Subject: outer side link between an ankle hinge and a bar through the shoe's sole, 20 a year.

Datum is the ankle axis, seen from the side with the sole level; depth counts outward from the face toward the shoe.

- Hinge: a steel shaft with a 12 mm hexagon, pressed in. Through it the drive turns the foot, with 18 N m at most.
- Hard stop: a 4 mm steel pin fixed to the shank, 34 mm from the axis, behind it and 20 degrees above the horizontal when the sole is square to the shank. It must stop the foot at 35 degrees toes up and 55 down, and touch nothing between.
- Sole bar: 14 mm high, its middle 81 mm below the axis. Its end is an upright vee with flanks at 30 degrees to the bar's length, 20 mm wide at 4 mm depth. An M5 screw on the bar's middle pulls the link in. The link must find its height by itself.
- Room: the shank's arm passes at 6 mm depth, and within 16 mm of the axis the drive's housing at 5.5 mm.

On the stop the pin pushes with 860 N, which makes 29.2 N m at the axis. The link also carries 100 N of the shank's push from the hinge down to the bar. Indoor use, with sweat.

The pin's arc sets the outline. Behind the hub stands a sector with a curved slot, 5 mm wide, so that the 4 mm pin runs clear of the flanks and meets only the ends. Four millimetres of metal surround the slot.

I mill it from 7075-T6 flat bar, 4.76 mm thick, which leaves 1.24 mm to the arm and 0.74 mm to the drive's housing. The hexagon is broached 0.04 mm tight, so it has no play, and the piece is anodised.

The leg tapers from 24 to 20 mm. A window 46 × 8 mm near its middle line saves about 5 g. Just above the bar, where the bevels and a 3 mm hole thin the leg, the 100 N adds at most 100 × 72.5 = 7,250 N mm to the 29.2 N m, which gives 36,450 / 237 mm³ = 154 MPa. The corners of hexagon and slot will see more and need a load test.

The foot's flanks are bevelled at 30 degrees, so the screw wedges it tight, and its tip narrows by 2 mm a side as a lead-in. A hole 72.5 mm below the axis takes a 3 mm dowel, which lands on the bar when the screw's holes line up.

The part in build123d (millimetres):

```python
"""Upright."""

import math
from build123d import *

AXIS_Z = 95
TOES_UP, TOES_DOWN = 35, 55  # the hard stops, from the sole square to the shank; they lie outside a normal ankle's 20 up and 50 down
STOP_D = 4
STOP_R = 34
STOP_WAY = 160
STOP_SLOT, STOP_RIM = 5, 13  # the stop's pin runs clear of the flanks of an arc slot, and meets only its ends
CLEAR = {2: 2.2, 2.5: 2.9, 3: 3.4, 4: 4.5, 5: 5.5}  # clearance holes
PRESS = 0.02  # dowel holes are reamed this much under size
DOWEL = (3, 10)
HEX_TIGHT = 0.04
UPRIGHT_T = 4.76
UPRIGHT_NECK, UPRIGHT_FOOT = 24, 20  # its width at the hub and at the foot
HUB_HEX = 12
BAR_Z = 14
BAR_H = 14
VEE = 30
VEE_DEEP = 4
FOOT_TIP = (9.5, 2)  # below the screw, and what it narrows on each side as a lead-in
SEAT_PIN_Y = BAR_Z + BAR_H / 2 + DOWEL[0] / 2 - AXIS_Z  # a dowel lands on the bar when the screw's holes are in line
UPRIGHT_WINDOW = (44, 46, 8)  # below the axis, long, wide


def polar(r, angle):
    return r * math.cos(math.radians(angle)), r * math.sin(math.radians(angle))


def spanned(length, r):
    """The angle that an arc of this length takes."""
    return math.degrees(length / r)


def hexagon(flats, z=0):
    with BuildSketch(Plane.XY.offset(z)) as sketch:
        RegularPolygon(flats / 2, 6, major_radius=False)
    return sketch.sketch


def slope(angle):
    return math.tan(math.radians(angle))


DROP = AXIS_Z - BAR_Z
STOP_SLACK = spanned((STOP_SLOT - STOP_D) / 2, STOP_R)
STOP_ENDS = (STOP_WAY - TOES_UP + STOP_SLACK, STOP_WAY + TOES_DOWN - STOP_SLACK)
FOOT_EDGE = [(UPRIGHT_FOOT / 2, BAR_H - DROP), (UPRIGHT_FOOT / 2, -DROP - BAR_H / 2), (UPRIGHT_FOOT / 2 - FOOT_TIP[1], -DROP - FOOT_TIP[0])]
VEE_SLOPE = slope(VEE)
BEVEL_TIP = 0.3  # the point of the bevel lies this far outside the foot's edge


def stop_arc(wide):
    with BuildSketch() as slot:
        SlotArc(Edge.make_circle(STOP_R, start_angle=STOP_ENDS[0], end_angle=STOP_ENDS[1]), wide)
    return slot.sketch


def upright_outline():
    """A leg, and behind the hub a sector for the stop's slot."""
    hub, ends = UPRIGHT_NECK / 2, [Vector(polar(STOP_R, a)) for a in STOP_ENDS]
    with BuildSketch() as outline:
        Circle(hub)
        half = [(hub, 0), (hub, -STOP_R), *FOOT_EDGE]
        Polygon(*[(-x, y) for x, y in half], *half[::-1], align=None)
        add(stop_arc(STOP_RIM))
        flare = math.degrees(math.acos((hub - STOP_RIM / 2) / STOP_R))
        sides = [(Vector(polar(hub, a)), end + Vector(polar(STOP_RIM / 2, a))) for end, a in zip(ends, (STOP_ENDS[0] - flare, STOP_ENDS[1] + flare))]
        Polygon(*sides[0], ends[0], polar(STOP_R, sum(STOP_ENDS) / 2), ends[1], *sides[1][::-1], align=None)
        fillet([v for v in outline.vertices() if abs(v.X + hub) < 0.01 and -STOP_R + 1 < v.Y < -1], 6)
    return outline.sketch


def bevel_line():
    """Down one flank, round the tip and up the other."""
    half = [(x + BEVEL_TIP * out, y - BEVEL_TIP * down) for (x, y), out, down in zip(FOOT_EDGE, (1, 1, 0.6), (8, 0.3, 1))]
    return [*half, *[(-x, y) for x, y in half[::-1]]]


def upright_window():
    with BuildSketch() as window, Locations((0, -UPRIGHT_WINDOW[0])):
        SlotOverall(*UPRIGHT_WINDOW[1:], rotation=90)
    return window.sketch


with BuildPart() as part:
    extrude(upright_outline(), UPRIGHT_T, dir=(0, 0, 1))
    extrude([hexagon(HUB_HEX - HEX_TIGHT).face(), stop_arc(STOP_SLOT).face(), upright_window().face()], UPRIGHT_T, dir=(0, 0, 1), mode=Mode.SUBTRACT)
    for z in (0, VEE_DEEP + BEVEL_TIP):
        with BuildSketch(Plane.XY.offset(z)):
            with BuildLine():
                Polyline(*bevel_line())
                offset(amount=BEVEL_TIP + (VEE_DEEP - z) * VEE_SLOPE)
            make_face()
    loft(ruled=True, mode=Mode.SUBTRACT)
    with Locations((0, -DROP, UPRIGHT_T)):
        Hole(CLEAR[5] / 2)
    with Locations((0, SEAT_PIN_Y, UPRIGHT_T)):
        Hole((DOWEL[0] - PRESS) / 2)

result = part.part
```
